On top of a manipulator's column, a worm gearbox drives a vertical lifting screw. This part stands between the screw's bearing housing and the gearbox, and lines them up.

Zero is the housing's top face.

- Housing: 160 mm across, with a centring collar 79.9 mm across and 3.7 mm high. Four M8 threads lie at (±56, ±36).
- Inside: a clamping ring 78 mm across and its screw heads, up to height 15, and a slotted nut that is tightened with a hook spanner before the gearbox goes on. Nothing may surround the nut at that time.
- Gearbox: a pilot for an 80 mm bore projects 3 mm below its seat. Its hub is 103 mm long from that seat and must cover the screw's key, which lies from 44 to 114. Its holes match the M8 threads.
- Torque to hold: 50 N m.
- Yearly need: 20.

The nut must be free on all sides while it is tightened, so this is a loose ring that drops over it afterwards. Made in one with the housing, it would wall the nut in.

It is turned from S235, 160 mm outside. One straight 80 mm bore takes the housing's collar below and the gearbox's pilot above. Because both sit in the same bore, they share an axis without a second setting. Small chamfers at both mouths lead them in.

The height is 26 mm. The gearbox's pilot then ends at 23, which is 8 mm above the screw heads. The hub runs from 26 to 129 and covers the whole key.

Four 9 mm holes let the gearbox's long M8 screws pass into the housing, so the ring needs no threads. At their radius of 67 mm the torque is only 50 N m / 0.067 m = 750 N, which the clamped faces hold by friction. The ring is blackened against rust.

CAD program (build123d, mm):

```python
"""Lift gearbox ring."""

import math
from types import SimpleNamespace as Sizes
from build123d import *

CLEAR = {3: 3.4, 4: 4.5, 5: 5.5, 6: 6.6, 8: 9, 10: 11, 12: 13.5, 16: 17.5, 20: 22}  # ISO 273
LEAD_IN = 0.5


def circle_of(d, n, start=0):
    return [(d / 2 * math.cos(a), d / 2 * math.sin(a)) for a in (math.radians(start + 360 * k / n) for k in range(n))]


def corners(a, b, x=0, y=0):
    return [(x + i * a, y + j * b) for i in (-1, 1) for j in (-1, 1)]


GEARBOX_RING_H = 26
WORM = Sizes(half=72, over=102, depth=103, centres=63, inlet=95, pilot=80, recess=8, holes=corners(56, 36),
             threads=circle_of(95, 8, 22.5))  # size 63
LIFT_HOUSING = Sizes(d=160, h=36, spigot=60, chamber=WORM.pilot, m=10, holes=circle_of(120, 4), top_m=8, top=WORM.holes)
CUT = Mode.SUBTRACT
DOWN = (Align.CENTER, Align.CENTER, Align.MAX)
FACING = {"+Z": Rot(0, 0, 0), "-Z": Rot(180, 0, 0), "+X": Rot(0, 90, 0), "-X": Rot(0, -90, 0), "+Y": Rot(-90, 0, 0), "-Y": Rot(90, 0, 0)}


def on(way, level, points=((0, 0),)):
    """Seats on the face that looks that way at that level; points give the other two coordinates."""
    k = "XYZ".index(way[1])
    return [Pos(*p[:k], level, *p[k:]) * FACING[way] for p in points]


def drill(seats, d, depth):
    with Locations(*seats):
        Cylinder(d / 2, depth, align=DOWN, mode=CUT)


def turned(*steps, mode=Mode.ADD):
    """Revolves corners (diameter, z) about Z; a third number chamfers that corner."""
    spots, outline = [Vector(s[0] / 2, s[1]) for s in steps], []
    for k, (spot, step) in enumerate(zip(spots, steps)):
        beside = (spots[k - 1], spots[(k + 1) % len(spots)])
        outline += [spot + (b - spot).normalized() * step[2] for b in beside] if len(step) > 2 else [spot]
    with BuildSketch(Plane.XZ) as half:
        Polygon(*outline, align=None)
    revolve(half.sketch, Axis.Z, mode=mode)


def sleeve(d, bore, z0, z1, lead=LEAD_IN):
    turned((bore, z0, lead), (d, z0, lead), (d, z1, lead), (bore, z1, lead))


case = LIFT_HOUSING

with BuildPart() as p:
    sleeve(case.d, case.chamber, 0, GEARBOX_RING_H)
    drill(on("+Z", GEARBOX_RING_H, case.top), CLEAR[case.top_m], GEARBOX_RING_H)

result = p.part
```
